The last gear of a robot vacuum's wheel drive turns the wheel's axle at 85 rpm, with 0.13 N·m in normal running and 0.55 N·m at the driver's limit. Heights start at the end face of the axle's bush. The steel axle is 4.96 mm in diameter, knurled from 0.8 to 6.5 mm, and has a head 7.5 mm across from 7 to 8.5 mm. A PA6 pinion, module 0.7, 12 teeth, 20°, shift +0.3, drives the gear at 32:12 from 15.4 mm away and spans 3.6 to 8.8 mm. Below it, on the same shaft, a larger gear of 10.3 mm tip radius fills the space up to 3.6 mm. The case's wall is at 9 mm. The case is greased and closed, and 200,000 gears are needed a year.

The pinion's neighbour decides the shape. Its tips pass 15.4 − 10.3 = 5.1 mm from the axle, so the teeth must stay above 3.6 mm and only a slim boss can go below. The toothed disc spans 3.9 to 8.7 mm, and an 8.6 mm boss runs down beside the larger gear to 0.2 mm from the bush.

That boss gives the press fit its length. The 4.92 mm bore covers the whole knurl, and 0.55 N·m puts 222 N on its surface, about 2.5 MPa over 5.7 mm of length. Above 7 mm the bore opens to 8 mm for the axle's head.

The gear has 32 teeth with a shift of −0.3, which matches the pinion at these centres. At peak they carry 0.55 / 0.0112 = 49 N, or 49 / (4.8 × 0.7 × 0.33) = 44 MPa. Acetal stands that for short spells and runs well against PA6. It is injection moulded in one piece.

CAD program (FreeCAD, mm):

```python
"""Output gear. Z = 0 is the lower face of the toothed disc, 3.9 mm above the bush's end face; in the constants below, that end face is at 8."""

import math
import FreeCAD as App
import Part
from FreeCAD import Vector

STAGES = ((0.5, 12, 36), (0.6, 12, 30), (0.6, 12, 33), (0.7, 12, 32))  # module, pinion, wheel
LEVELS = ((2.6, 5), (5.3, 8.1), (8.4, 11.6), (11.9, 16.7))  # each wheel's faces
SHIFT, BACKLASH = 0.3, 0.08
AXLE_D = 5
AXLE_Z = (-15.7, 15)
AXLE_BOSS_Z = (-7, 8)


def tan(degrees):
    return math.tan(math.radians(degrees))


def polar(r, degrees):
    return Vector(r * math.cos(math.radians(degrees)), r * math.sin(math.radians(degrees)), 0)


def peg(at, z0, z1, d, draft=0.6):
    """A round of diameter d at z0, which narrows toward z1."""
    base, axis, height = Vector(*at, z0), Vector(0, 0, z1 - z0), abs(z1 - z0)
    if draft:
        return Part.makeCone(d / 2, d / 2 - height * tan(draft), height, base, axis)
    return Part.makeCylinder(d / 2, height, base, axis)


def bore(at, z0, z1, d):
    return peg(at, z0, z1, d, 0)


def lead_in(at, mouth, toward, d, size=0.3):
    """The chamfer at the mouth of a bore of diameter d."""
    return peg(at, mouth, mouth + math.copysign(size + 0.05, toward - mouth), d + 2 * size, 45)


def gear_outline(module, teeth, shift, turn=0):
    """Involute teeth of 20 degrees, the first on the X axis and then turned."""
    pitch = module * teeth / 2
    base, tip, root = pitch * math.cos(math.radians(20)), pitch + module * (1 + shift), pitch - module * (1.25 - shift)

    def involute(r):
        angle = math.acos(min(base / r, 1))
        return math.tan(angle) - angle

    def half(r):
        return math.degrees((math.pi / 2 + 2 * shift * tan(20) - BACKLASH) / teeth + involute(pitch) - involute(r))

    flank = [(r, half(r)) for r in (root, (pitch + tip) / 2 - 0.3 * module, tip)]
    edges = []
    for k in range(teeth):
        middle = turn + 360 * k / teeth
        up, down = [polar(r, middle - a) for r, a in flank], [polar(r, middle + a) for r, a in flank[::-1]]
        edges += [
            Part.Arc(*up).toShape(),
            Part.makeLine(up[2], down[0]),
            Part.Arc(*down).toShape(),
            Part.makeLine(down[2], polar(root, middle + 360 / teeth - flank[0][1])),
        ]
    return Part.Face(Part.Wire(edges))


def wheel_outline(stage):
    """A gap between its teeth faces the pinion before it."""
    module, _, teeth = STAGES[stage]
    return gear_outline(module, teeth, -SHIFT, 180 + 180 / teeth)


low, high = LEVELS[3]
gear = wheel_outline(3).extrude(Vector(0, 0, high - low))
gear = gear.fuse(peg((0, 0), 0, AXLE_BOSS_Z[1] + 0.2 - low, 8.6)).removeSplitter()
gear = gear.cut(bore((0, 0), -low, high, AXLE_D - 0.08))
gear = gear.cut(bore((0, 0), AXLE_Z[1] - low, high - low, 8))
gear = gear.cut(lead_in((0, 0), AXLE_Z[1] - low, 0, AXLE_D - 0.08))

result = gear.removeSplitter()
Part.show(result)
```
